- Closes the chassis of a 157 kg wheeled robot and carries its leg. 150 a year.
- Datum: centre of the part's underside; x across, y along.
- Below: two steel walls 12 mm thick, middles at x ±124, 400 mm long, with M8 threads in their tops at y 0, ±95 and ±175.
- Above: two leg feet, 14 mm thick, for M10 × 25 screws at x ±100, y ±24 and ±62.
- The deck stands on four posts with M3 studs 6 mm long, at x ±120, y ±242. A light cover is held by two M3 screws at x ±40, y 0, which reach 5 mm in.
- Load: the leg's drive can put 841 N m about x into one foot.
- Room inside the base's skin: 300 × 506 mm. The skin is lowered over the part, and the backs of its lidar recesses pass at y ±253.
- Indoors, dry; the battery lies underneath.

The leg's moment decides the thickness. On the four screws of one foot, 841 N m pulls each outer one with 841 000 × 62 / (2 × (62² + 24²)) = 5.9 kN. The nearest wall screw, which holds the plate down, is 41 mm away. Even if only a strip 38 mm wide, the pitch of the foot screws, carried the pull there, a 15 mm plate would see 5900 × 41 / 1425 = 170 MPa; S235 yields at 235.

The same 15 mm lets the foot screws go straight into M10 threads, 11 mm deep in use, so no nuts have to be held above the battery. The M3 threads are blind, 9 mm deep.

The plate measures 276 × 500 mm, long enough to reach the deck posts past the ends of the walls. Two windows of 170 × 100 mm, clear of feet and screws, save 3.9 kg. It is laser-cut, then drilled and tapped, and powder-coated with the threads masked.

The part in CadQuery (millimetres):

```python
"""Chassis top, drawn where it stands in the robot: its underside is z = 262, not 0."""

import math
import cadquery as cq


def grid(us, vs):
    return [(u, v) for u in us for v in vs]


def pair(u):
    return u, -u


PITCH = {2: 0.4, 2.5: 0.45, 3: 0.5, 4: 0.7, 5: 0.8, 6: 1, 8: 1.25, 10: 1.5, 12: 1.75}
CLEAR = {2: 2.4, 2.5: 2.9, 3: 3.4, 4: 4.5, 5: 5.5, 6: 6.6, 8: 9, 10: 11}
WALL_X = 118
WALL_T = 12
TOP_Z = 262
TOP_T = 15
FOOT_Z = TOP_Z + TOP_T
DECK_SCREWS = grid(pair(120), pair(242))
TOP_SCREWS = grid(pair(WALL_X + WALL_T / 2), (-175, -95, 0, 95, 175))
FOOT_SCREWS = grid((100,), (-62, -24, 24, 62))
SILL_SCREWS = grid(pair(40), (0,))
SIDES = (1, -1)


def tapped(m, engaged):
    """Depth of a blind tapped hole in which a screw engages so far."""
    return math.ceil(engaged + 3 * PITCH[m] + 0.2)


windows = (
    cq.Workplane("XY", origin=(0, 0, TOP_Z))
    .pushPoints([(0, y) for y in pair(170)])
    .rect(170, 100)
    .extrude(TOP_T)
    .edges("|Z")
    .fillet(20)
)

top = (
    cq.Workplane("XY", origin=(0, 0, TOP_Z))
    .rect(276, 500)
    .extrude(TOP_T)
    .edges("|Z")
    .fillet(10)
    .cut(windows)
    .faces(">Z")
    .workplane(origin=(0, 0, FOOT_Z))
    .pushPoints(TOP_SCREWS)
    .hole(CLEAR[8])
    .pushPoints([(s * x, y) for x, y in FOOT_SCREWS for s in SIDES])
    .hole(10)
    .pushPoints(DECK_SCREWS + SILL_SCREWS)
    .hole(3, tapped(3, 7))
)

result = top
```
